This part carries the head of a portable work light on two feet and lets it tilt. Measured from the middle of its underside, the feet are flat-topped tubes 25 mm wide with corners rounded to 2 mm, centred 35 mm to each side, each held by one M5 screw and not allowed to turn. The tilt axis is 74 mm up; there the head has a seat 61.5 mm to each side, on which stands a steel sleeve 7 mm across and 4 mm long, with a 12 mm rubber washer round it that must be held at 2 mm thick. A hand aiming the head pushes fore and aft with up to 10 N, 74 mm above the axis. An M6 or 1/4 inch bolt must pass through the middle. It is used outdoors, and 50,000 are needed a year.

One strip of S235 steel, 14 x 2 mm, is stamped, bent to a U with 7 mm inside radii and powder coated. The arms' inner faces are 127 mm apart, which leaves 2 mm for the rubber; the 2 mm arm fills the rest of the sleeve. The 7.3 mm eyes turn on the sleeves.

Two 5.5 mm holes take the foot screws and a 6.6 mm hole the bolt. A single screw would let a foot swing, so four tabs are lanced from the rear edge and bent down 7 mm, 0.4 mm clear of the tubes' sides. They hold each foot square within about 3 degrees if its screw sits in the middle of the hole, and within about 5 if the screw's 0.25 mm of play adds to the gap.

Lancing leaves the strip 12 mm wide beside the feet. The push twists it there with 10 x 148 / 2 = 740 Nmm a side, and 3.3 x 740 / (12 x 2²) = 51 MPa in shear, far below yield.

The model, in CadQuery:

```python
"""Bracket."""

import math

import cadquery as cq

FOOT_X = 35
TUBE_W = 25
STRIP_W, STRIP_T, ARM_X, ARM_H, BEND_R = 14, 2, 63.5, 74, 7  # ARM_X: inner face; ARM_H: pivot over the underside
TAB_W, TAB_H, TAB_R, TAB_X, TAB_NOTCH = 2, 7, 2, TUBE_W / 2 + 0.4, 9.3
TAB_ROOTS = [foot + x for foot in (-FOOT_X, FOOT_X) for x in (TAB_R - TAB_X, TAB_X + STRIP_T + TAB_R)]
M5_CLEAR, STUD_HOLE = 5.5, 6.6  # the centre hole passes M6 or a 1/4-20 tripod stud
ARM_EYE = 7.3

inside = (
    cq.Workplane("XY", origin=(0, 0, STRIP_T))
    .box(2 * ARM_X, 2 * STRIP_W, 2 * ARM_H, centered=(True, True, False))
    .edges("|Y and <Z")
    .fillet(BEND_R)
)
outline = (
    cq.Workplane("YZ")
    .slot2D(2 * ARM_H + STRIP_W, STRIP_W, 90)
    .moveTo(0, ARM_H)
    .circle(ARM_EYE / 2)
    .extrude(2 * ARM_X, both=True)
)
bracket = (
    cq.Workplane("XY")
    .box(2 * (ARM_X + STRIP_T), STRIP_W, 2 * ARM_H, centered=(True, True, False))
    .edges("|Y and <Z")
    .fillet(BEND_R + STRIP_T)
    .cut(inside)
    .intersect(outline)
    .copyWorkplane(cq.Workplane("XY", origin=(0, 0, STRIP_T)))
    .pushPoints([(0, 0)])
    .hole(STUD_HOLE)
    .pushPoints([(-FOOT_X, 0), (FOOT_X, 0)])
    .hole(M5_CLEAR)
)

# four tabs, lanced from the rear edge and bent down, keep the feet square
rear = cq.Plane(origin=(0, STRIP_W / 2, 0), xDir=(1, 0, 0), normal=(0, -1, 0))
notches = (
    cq.Workplane(rear)
    .pushPoints([(x - TAB_NOTCH / 2, STRIP_T / 2) for x in TAB_ROOTS])
    .rect(TAB_NOTCH, STRIP_T)
    .extrude(TAB_W)
)
bracket = bracket.cut(notches)

outer_r = TAB_R + STRIP_T
c45 = math.sqrt(0.5)
for x in TAB_ROOTS:
    tab = (
        cq.Workplane(rear)
        .moveTo(x, STRIP_T)
        .threePointArc((x - outer_r * c45, outer_r * c45 - TAB_R), (x - outer_r, -TAB_R))
        .lineTo(x - outer_r, -TAB_H)
        .lineTo(x - TAB_R, -TAB_H)
        .lineTo(x - TAB_R, -TAB_R)
        .threePointArc((x - TAB_R * c45, TAB_R * c45 - TAB_R), (x, 0))
        .close()
        .extrude(TAB_W)
    )
    bracket = bracket.union(tab)

result = bracket
```
